One side of a robot's wrist is located by its reducer; the other side needs a support that carries radial load, up to 2 kN in a crash, without fighting the reducer along the axis. It seats in a recess of the forearm's cheek, Ø53 and 10 mm deep, with a Ø33 bore and four M3 threads on Ø43 in its floor. Measured inward from that floor, the wrist's 6806 bearing (30 x 42 x 7) lies from 8.5 to 15.5 mm; motor leads with a plug of 13 x 7 mm must pass along the axis, and one is fitted to each of 1,000 robots a year.

The support has to be hollow, removable from outside and free to slide in the bearing. A flanged sleeve does all three. It is turned from C45, and journal and pilot are ground in one holding, so that they share an axis.

The Ø32.96 pilot centres it in the cheek. The journal is Ø29.984, a sliding fit in the bearing, and its shoulder stops 0.3 mm short of the inner ring. So the wrist can take the position the reducer gives it.

The 24 mm bore passes the plug, which is 15 mm across its corners, and is chamfered 1.2 mm at both ends for the leads. That leaves a 3 mm wall: 2,000 N over 254 mm² is 8 MPa of shear. The flange, Ø52 and 3 mm thick, lies inside the recess with its screw heads.

CAD program (CadQuery, mm):

```python
"""Wrist trunnion. z = 0 is the floor of the cheek's recess and z rises outward, so the bearing lies at z = -8.5 to -15.5."""

import cadquery as cq

CLEAR = {2.5: 2.9, 3: 3.4, 4: 4.5, 5: 5.5, 6: 6.6, 8: 9, 10: 11}

flange, thick = 52, 3
pilot, pilot_length = 33, 8.5
journal, bore = 30, 24  # 6806 bearing
screw, pcd, count = 3, 43, 4
RACE_WIDTH = 7
SLIP = 0.04
FLOATING_FIT, END_FLOAT = 0.016, 0.3  # a support bearing's inner ring slides on a g6 journal, so the reducer alone locates the link
edge, bore_edge = 0.4, 1.2

end, shoulder = -pilot_length - RACE_WIDTH, END_FLOAT - pilot_length
journal_r = (journal - FLOATING_FIT) / 2
pilot_r = (pilot - SLIP) / 2
flange_r = flange / 2
bore_r = bore / 2

# (radius, z) with z rising; ends and outer corners are broken by edge
outside = [
    (journal_r - edge, end),
    (journal_r, end + edge),
    (journal_r, shoulder),
    (pilot_r - edge, shoulder),
    (pilot_r, shoulder + edge),
    (pilot_r, 0),
    (flange_r - edge, 0),
    (flange_r, edge),
    (flange_r, thick - edge),
    (flange_r - edge, thick),
]
inside = [
    (bore_r + bore_edge, end),
    (bore_r, end + bore_edge),
    (bore_r, thick - bore_edge),
    (bore_r + bore_edge, thick),
]

result = (
    cq.Workplane("XZ")
    .polyline(outside + inside[::-1])
    .close()
    .revolve(360, (0, 0, 0), (0, 1, 0))
    # flange screws
    .faces(">Z")
    .workplane(origin=(0, 0, thick))
    .polarArray(pcd / 2, 180 / count, 360, count)
    .hole(CLEAR[screw])
)
```
